Inside a robot's forearm a row of gears carries the wrist motor's torque sideways, and two identical intermediate gears fill the middle of the row, so 300 are needed a year. Each meshes with a 34-tooth gear of module 1.5 on either side, 51 mm from its own axis, and turns at up to 4,800 rpm in grease with 1.3 N m at most. It runs on a 12 × 24 × 6 mm ball bearing, which sits 9 to 15 mm above the room's floor on a pin whose 15.5 mm head rises to 16.6 mm; the neighbours' teeth lie at the bearing's height or 1 mm lower, and a flat cover closes the room at 17 mm. It must not creep out of mesh.

The 51 mm centre distance with 34-tooth neighbours makes this gear 34 teeth too. The load is slight: 1.3 N m at 25.5 mm radius is 51 N on a tooth. A 6 mm face is ample, and it matches the bearing's width, so the pull runs close to the bearing's middle.

Creep is the real question, because a press fit alone could work loose at 4,800 rpm. I add a lip on the cover side, 1.2 mm thick, with a 21.5 mm bore. It catches the bearing's outer ring, so the gear can't slide towards the floor. The other way, it meets the cover after 0.8 mm, and the teeth are still well in mesh. The pin's 15.5 mm head passes through the lip with room to spare. No circlip or groove is needed.

16MnCr5 is turned, hobbed and case-hardened for wear at that speed. The bearing seat is ground last, to 23.985 mm for a light press on the ring.

The part in CadQuery (millimetres):

```python
"""Idler. z = 0 is its face toward the room's floor, 9 mm above that floor; +z points to the cover."""

import math
import cadquery as cq

LEAD_IN = 0.5
GRIP = 0.015  # of a seat on a bearing's outer ring (N7)
B6901 = (12, 24, 6)
MODULE, TEETH, WIDTH = 1.5, 34, 6
BACKLASH = 0.03


def polar(r, angle):
    return r * math.cos(math.radians(angle)), r * math.sin(math.radians(angle))


def gaps(module, teeth, width):
    """The gaps between involute teeth of 20 degrees; a tooth stands on +x."""
    pitch_r, pressure = module * teeth / 2, math.radians(20)
    base, root, tip = pitch_r * math.cos(pressure), pitch_r - 1.25 * module, pitch_r + 1.1 * module

    def involute(a):
        return math.tan(a) - a

    def half(r):
        return math.degrees(
            (math.pi * module / 2 - BACKLASH) / (2 * pitch_r)
            + involute(pressure)
            - involute(math.acos(min(base / r, 1)))
        )

    def flank(r, side, tooth):
        return polar(r, tooth * 360 / teeth + side * half(r))

    outline = cq.Workplane("XY").circle(tip + 2).moveTo(*flank(root, -1, 0))
    for k in range(teeth):
        if k > 0:
            outline = outline.lineTo(*flank(root, -1, k))
        outline = (
            outline.lineTo(*flank(base, -1, k))
            .threePointArc(flank(pitch_r, -1, k), flank(tip, -1, k))
            .lineTo(*flank(tip, 1, k))
            .threePointArc(flank(pitch_r, 1, k), flank(base, 1, k))
            .lineTo(*flank(root, 1, k))
        )
    return outline.close().extrude(width)


IDLER_LIP = 1.2  # it lies between the bearing and the gear cover, and so keeps the idler in mesh both ways

tip_r = MODULE * (TEETH + 2) / 2
lip_r = 27 / 2
seat_r = (B6901[1] - GRIP) / 2
bore_r = 21.5 / 2
top = WIDTH + IDLER_LIP

# Half section (radius, z), with a lead-in on each free edge
section = [
    (tip_r - LEAD_IN, 0),
    (tip_r, LEAD_IN),
    (tip_r, WIDTH - LEAD_IN),
    (tip_r - LEAD_IN, WIDTH),
    (lip_r, WIDTH),
    (lip_r, top - LEAD_IN),
    (lip_r - LEAD_IN, top),
    (bore_r + LEAD_IN, top),
    (bore_r, top - LEAD_IN),
    (bore_r, WIDTH + LEAD_IN),
    (bore_r + LEAD_IN, WIDTH),
    (seat_r, WIDTH),
    (seat_r, LEAD_IN),
    (seat_r + LEAD_IN, 0),
]

result = (
    cq.Workplane("XZ")
    .polyline(section)
    .close()
    .revolve(360, (0, 0, 0), (0, 1, 0))
    .cut(gaps(MODULE, TEETH, WIDTH))
)
```
